Design the pumping element of a 12 V boat waste pump. It must prime from 1.5 m when wet and deliver against 0.2 bar.

Datum: the shaft's axis, at the middle of the chamber.

- Chamber: 50 mm bore, 22 mm between two flat steel plates. On one side a smooth cam narrows the radius to 20 mm.
- About 200° of the bore is closed between inlet and outlet; the cam lies on the other side.
- It is built on a brass hub, 15 mm in diameter and 20 mm long, centred on the datum. The hub is driven by the shaft at 2,800 rpm.
- If it sticks, the hub passes on 2 N·m.
- The motor has little torque to spare, so keep friction down.
- Medium: sewage, salt water, tank chemicals, some grease.

Quantity: 20,000 a year, plus spares.

To pass a cam and still seal, the vanes must bend, so this is a rubber part. Nitrile stands grease and sewage. It is pressed and cured round the hub, which bonds it: 2 N·m at 7.5 mm radius is 267 N on about 825 mm², or 0.32 MPa.

Six vanes at 60° keep at least three in the closed 200°; with five there would at times be two. They reach 25.7 mm, a squeeze of 0.7 mm on the bore, and the cam folds them by 5.7 mm. Each tapers from 4 mm at the sleeve to 2.8 mm, with 2 mm fillets at the root where it bends most, and ends in a 4 mm round bead that slides in either posture.

The length is 22.3 mm, a squeeze of 0.15 mm on each plate. More would cost torque, so the ends are recessed to 18 mm diameter, and only a narrow ring of the 22 mm sleeve rubs besides the vanes.

The model, in CadQuery:

```python
"""Impeller, along z on the shaft's axis. The origin is at one end face; the middle of the chamber is at half the length, z = 11.15."""

import math

import cadquery as cq

GASKET_T, PLATE_T = 1, 1
BORE_R = 25
BORE_DEPTH = 22
HUB_D = 15
SLEEVE_D = 22
RECESS_D, RECESS_DEPTH = 18, 2.4  # only a narrow ring of the sleeve rubs on each plate
VANES, VANE_ROOT_T, VANE_TIP_T, BEAD_D = 6, 4.3, 2.8, 4
TIP_SQUEEZE, END_SQUEEZE = 0.7, 0.15  # of the impeller against the bore and against each plate
IMPELLER_L = BORE_DEPTH + GASKET_T - PLATE_T + 2 * END_SQUEEZE

bead = BORE_R + TIP_SQUEEZE - BEAD_D / 2
vane = (
    cq.Workplane("XY")
    .polyline([(HUB_D / 2, -VANE_ROOT_T / 2), (bead, -VANE_TIP_T / 2), (bead, VANE_TIP_T / 2), (HUB_D / 2, VANE_ROOT_T / 2)])
    .close()
    .extrude(IMPELLER_L)
)
impeller = cq.Workplane("XY").circle(SLEEVE_D / 2).extrude(IMPELLER_L)
for i in range(VANES):
    impeller = impeller.union(vane.rotate((0, 0, 0), (0, 0, 1), i * 360 / VANES))
impeller = (
    impeller.edges("|Z")
    .filter(lambda e: math.hypot(e.Center().x, e.Center().y) < SLEEVE_D / 2 + 0.1)
    .fillet(2)
)

beads = cq.Workplane("XY").polarArray(bead, 0, 360, VANES).circle(BEAD_D / 2).extrude(IMPELLER_L)
bore = cq.Workplane("XY").circle(HUB_D / 2).extrude(IMPELLER_L)
recess = (
    cq.Workplane("XZ")
    .polyline([(0, 0), (RECESS_D / 2 + 0.2, 0), (RECESS_D / 2, RECESS_DEPTH), (0, RECESS_DEPTH)])
    .close()
    .revolve(360, (0, 0), (0, 1))
)
impeller = (
    impeller.union(beads)
    .cut(bore)
    .cut(recess)
    .cut(recess.mirror("XY").translate((0, 0, IMPELLER_L)))
)

result = impeller
```
